The turntable joins a robot's column to its slewing ring and carries the slew gearbox. Zero is the slew axis, y to the rear.

- Below: the ring's inner race, 316 mm across, twelve M12 on a 258 circle, greased from its face at ±30°. The fixed toothed ring's twelve screws, on a 372 circle, must be reachable from above; the robot slews only 150° to each side.
- Above: the column's foot, M16 at (±177, -222), (±177, -90), (±177, 45), (±177, 177), (±55, -222), (±110, 177); 12 mm dowels at (±116, -222).
- Gearbox mount: spigot 146 across, 7 long, at (4, 255); M12 on a 216 circle about it at 2°, 20°, 160°, 178°. Its 95 mm pinion passes down at (0, 255).
- Rim: a skirt of 684 bore.
- Middle: a 110 mm cable sleeve and a reel below, each on four M6 on a 132 circle.

Tilt 5.1 kN m, slewing 1.9 kN m. Sixty a year.

Nearly everything here bolts to one flat face or the other, so I make it a plain disc, cut it by laser from 25 mm S235 and mill only the seats. At 683.7 mm it drops into the skirt with 0.3 mm of play and fits the mill, with one setting for each face. The thickness comes from the column's screws: 25 mm gives M16 one and a half diameters of thread, right through, with no nuts underneath.

A 2 mm recess of 316 mm centres the slewing ring. The gearbox spigot gets a seat 8 mm deep, so its 7 mm never bottoms. Below it a 100 mm hole lets the 95 mm pinion through.

The toothed ring's screws would be buried. Two 20 mm holes on their circle, at 255° and 285°, pass over every one as the disc turns. The column's foot lies over both, so it has the same two holes. The grease ports lie at ±30°, midway between ring screws. The dowel holes are reamed 0.02 mm under size and end in a step, with a 5 mm hole through for driving the dowels out.

CAD program (FreeCAD, mm):

```python
"""Turntable."""

import math
import FreeCAD as App
import Part
from FreeCAD import Vector

PITCH = {3: 0.5, 4: 0.7, 5: 0.8, 6: 1, 8: 1.25, 10: 1.5, 12: 1.75, 16: 2}
CLEAR = {3: 3.4, 4: 4.5, 5: 5.5, 6: 6.6, 8: 9, 10: 11, 12: 13.5, 16: 17.5}
GLAND_PITCH = 1.5
TIGHT = 0.02
KNOCK_OUT = 5  # the hole behind a dowel
WELD_GAP = 0.3  # play where one welded piece sits in another
LEAD = 0.5  # lead-in chamfer
SEAT_DEPTH = 2
RING = dict(race=316, outer_circle=372, inner_circle=258, bolts=12, teeth=85)
MODULE = 5
PINION_TEETH = 17
PINION_Y = MODULE * (RING["teeth"] + PINION_TEETH) / 2
PINION = dict(way=100)
ECCENTRIC = dict(throw=4, spigot=146, spigot_h=7, circle=216, screws=(2, 20))
SKIRT_D = 700
SKIRT_T = 8
TABLE_D, TABLE_T, TABLE_BORE = SKIRT_D - 2 * SKIRT_T - WELD_GAP, 25, 111
RACE_NIPPLES = (-30, 30)  # degrees, on the bolt circle of the ring's inner race
ACCESS_D, ACCESS_AT = 20, (255, 285)  # as the column slews, these pass over every screw of the toothed ring
SLEEVE = dict(circle=132)
FOOT_BOLTS = [(s * x, y) for s in (-1, 1) for x, y in ((177, -222), (177, -90), (177, 45), (177, 177), (55, -222), (110, 177))]
FOOT_DOWELS, FOOT_DOWEL_D, FOOT_DOWEL_L = [(-116, -222), (116, -222)], 12, 36
UP = Vector(0, 0, 1)
DOWN = Vector(0, 0, -1)


def on(points, z):
    return [Vector(x, y, z) for x, y in points]


def polar(radius, degrees):
    return radius * math.cos(math.radians(degrees)), radius * math.sin(math.radians(degrees))


def bolt_circle(d, count, start=None):
    """Evenly spaced points; they straddle the x axis unless start is given."""
    return [polar(d / 2, (180 / count if start is None else start) + k * 360 / count) for k in range(count)]


def holes(d, depth, places, inward=DOWN):
    return [Part.makeCylinder(d / 2, depth, place, inward) for place in places]


def lead_ins(d, places, inward=DOWN):
    return [Part.makeCone(d / 2 + LEAD, d / 2, LEAD, place, inward) for place in places]


def tap_drill(size):
    return {8: 6.8, 12: 10.2}.get(size, size - PITCH.get(size, GLAND_PITCH))


def blind_holes(d, depth, places):
    tips = [Part.makeCone(d / 2, 0, 0.3 * d, place + DOWN * depth, DOWN) for place in places]
    return holes(d, depth, places) + tips


def dowel_holes(d, depth, wall, places):
    """Reamed to a step that keeps the dowel in; a small hole goes on through, to drive it out."""
    return blind_holes(d, depth, places) + holes(KNOCK_OUT, wall, places)


ECCENTRIC_ARCS = [ECCENTRIC["screws"], [180 - turn for turn in ECCENTRIC["screws"][::-1]]]
ECCENTRIC_SCREWS = [(x + ECCENTRIC["throw"], y) for arc in ECCENTRIC_ARCS for x, y in [polar(ECCENTRIC["circle"] / 2, turn) for turn in arc]]
ECCENTRIC_SEAT, ECCENTRIC_DEEP = (ECCENTRIC["throw"], PINION_Y), ECCENTRIC["spigot_h"] + 1
ECCENTRIC_THREADS = [(x, y + PINION_Y) for x, y in ECCENTRIC_SCREWS]
NIPPLE_SEATS = [polar(RING["inner_circle"] / 2, turn) for turn in RACE_NIPPLES]
ACCESS_HOLES = [polar(RING["outer_circle"] / 2, turn) for turn in ACCESS_AT]
TABLE_DOWELS = (FOOT_DOWEL_D - TIGHT, FOOT_DOWEL_L / 2 + 0.5, TABLE_T, on(FOOT_DOWELS, TABLE_T))
REEL_SCREWS = bolt_circle(SLEEVE["circle"], 4, 0)  # from below, between the sleeve's
TABLE_THREADS = [(16, FOOT_BOLTS), (12, ECCENTRIC_THREADS), (6, bolt_circle(SLEEVE["circle"], 4) + REEL_SCREWS)]
TABLE_PORTS = (6, 12, on(NIPPLE_SEATS, TABLE_T))

table = Part.makeCylinder(TABLE_D / 2, TABLE_T)
cuts = [
    holes(RING["race"], SEAT_DEPTH, [Vector(0, 0, 0)], UP),
    lead_ins(RING["race"], [Vector(0, 0, 0)], UP),
    holes(TABLE_BORE, TABLE_T, [Vector(0, 0, TABLE_T)]),
    holes(PINION["way"], TABLE_T, [Vector(0, PINION_Y, TABLE_T)]),
    holes(ECCENTRIC["spigot"], ECCENTRIC_DEEP, on([ECCENTRIC_SEAT], TABLE_T)),
    lead_ins(ECCENTRIC["spigot"], on([ECCENTRIC_SEAT], TABLE_T)),
    holes(CLEAR[12], TABLE_T, on(bolt_circle(RING["inner_circle"], RING["bolts"]), TABLE_T)),
    holes(ACCESS_D, TABLE_T, on(ACCESS_HOLES, TABLE_T)),
    holes(*TABLE_PORTS),
    holes(tap_drill(6), TABLE_T, TABLE_PORTS[-1]),
    dowel_holes(*TABLE_DOWELS),
]
for d, points in TABLE_THREADS:
    cuts.append(holes(d, TABLE_T, on(points, TABLE_T)))
for group in cuts:
    for tool in group:
        table = table.cut(tool)

result = table.removeSplitter()
Part.show(result)
```
